Design the deck that carries the electronics of a small tracked robot, about 0.6 kg in all. One is needed.

Coordinates are x from the centre line and y rearwards from the sprocket axis, in mm.
- Four M3 posts under it: (±35, 7) and (±42, 187).
- Computer stack, M2.5: x −39 and 19, at y 128 and 177.
- Controller board, M2.5: (18.0, 99.4), (−28.4, 75.2), (−17.9, 49.3).
- Webcam clip, 1/4-20 screw from below: (0, −26).
- Battery, 90 x 40, centred on (0, 152.5), held by a 16 mm strap at x −14.
- A bundle of leads passes down at (0, 200), through a rubber grommet made for a 25 mm hole in 2 mm sheet.

The tracks are 193 mm across their outer faces, and the deck must stay inside that width. The robot may be 400 mm long. It works in salt air, and the layout may gain parts during trials.

Everything here bolts to one plane, so a flat plate does the job, and a laser cuts all its holes in one setting. I use 2 mm aluminium, which suits the grommet, and anodise it against salt.

The plate is 144 mm wide and 276 mm long, from y −37 to 239. That takes in the webcam screw in front and the lead hole behind, and stays inside the tracks' outer faces. The corners are cut off and rounded.

Between the post rows, 180 mm apart, 6 N in the middle gives 270 N mm. Even with 60% of the width lost to holes, that is about 7 MPa, so no folded edges are needed.

Two slots of 18 x 2.5 mm, right beside the battery, let the strap pass under the plate. The webcam hole is 6.75 mm for the 6.35 mm screw. Rows of slots and 3 mm holes are left free for parts added in trials.

The part in CadQuery (millimetres):

```python
"""Upper deck."""

import cadquery as cq

SIDES = (-1, 1)  # right, left
SHEET = 2
M25_CLEAR = 2.8
M3_CLEAR = 3.4
GROMMET_HOLE = 25
DECK_LEAD_Y = 200
DECK_POSTS = [(side * x, y) for x, y in ((35, 7), (42, 187)) for side in SIDES]
DECK_OUTLINE, DECK_R = ((30, -37), (72, 6), (72, 198), (48, 239)), 4
DECK_SLOT_W, DECK_SLOTS = 3.5, ((66, 27, 97), (66, 120, 176), (58, 66, 97), (58, 120, 137), (58, 148, 174))  # x, from y, to y
CROSS_SLOT_W, CROSS_SLOT_X, CROSS_SLOT_L, CROSS_SLOT_YS = 2.5, 29.5, 15, (83, 92, 101)
LONG_SLOT, LONG_SLOT_Y = (72, 3), 122
DECK_HOLE_D, DECK_HOLES = 3, ((22, 2), (22, -8), (45, 76), (45, 101), (40, 198))
STACK_Y = 152.5
PCB_HOLES = [(x, y) for x in (-39, 19) for y in (-24.5, 24.5)]  # Raspberry Pi pattern, 58 x 49
BATTERY = (90, 40, 18)
STRAP_W = 16
STRAP_X = -14
UNO_AT, UNO_ANGLE = (30, 107), 202
UNO_HOLES = ((14, 2.5), (66, 7.6), (66, 35.6), (15.2, 50.8))  # the last has no room for a nut
CAM_Y = -22
TRIPOD_D = 6.35
TRIPOD_Y = -4
STACK_SCREWS = [(x, STACK_Y + y) for x, y in PCB_HOLES]


deck = (
    cq.Workplane("XY")
    .polyline([*DECK_OUTLINE, *[(-x, y) for x, y in reversed(DECK_OUTLINE)]])
    .close()
    .extrude(SHEET)
    .edges("|Z")
    .fillet(DECK_R)
    .faces(">Z")
    .workplane(origin=(0, 0, 0))
)

for x, start, end in DECK_SLOTS:
    deck = (
        deck.pushPoints([(side * x, (start + end) / 2) for side in SIDES])
        .slot2D(end - start, DECK_SLOT_W, 90)
        .cutThruAll()
    )

deck = (
    deck.pushPoints([(side * CROSS_SLOT_X, y) for side in SIDES for y in CROSS_SLOT_YS])
    .slot2D(CROSS_SLOT_L, CROSS_SLOT_W)
    .cutThruAll()
    .pushPoints([(side * x, y) for side in SIDES for x, y in DECK_HOLES])
    .circle(DECK_HOLE_D / 2)
    .cutThruAll()
    .pushPoints([(STRAP_X, STACK_Y + side * (BATTERY[1] / 2 + CROSS_SLOT_W / 2)) for side in SIDES])
    .rect(STRAP_W + 2, CROSS_SLOT_W)
    .cutThruAll()
    .pushPoints([(0, LONG_SLOT_Y)])
    .slot2D(*LONG_SLOT)
    .cutThruAll()
    .pushPoints([(0, DECK_LEAD_Y)])
    .circle(GROMMET_HOLE / 2)
    .cutThruAll()
    .pushPoints(DECK_POSTS)
    .circle(M3_CLEAR / 2)
    .cutThruAll()
    .pushPoints(STACK_SCREWS)
    .circle(M25_CLEAR / 2)
    .cutThruAll()
    .pushPoints([(0, CAM_Y + TRIPOD_Y)])
    .circle(TRIPOD_D / 2 + 0.2)
    .cutThruAll()
    .transformed(offset=(*UNO_AT, 0), rotate=(0, 0, UNO_ANGLE))
    .pushPoints(UNO_HOLES[:3])
    .circle(M25_CLEAR / 2)
    .cutThruAll()
)

result = deck
```
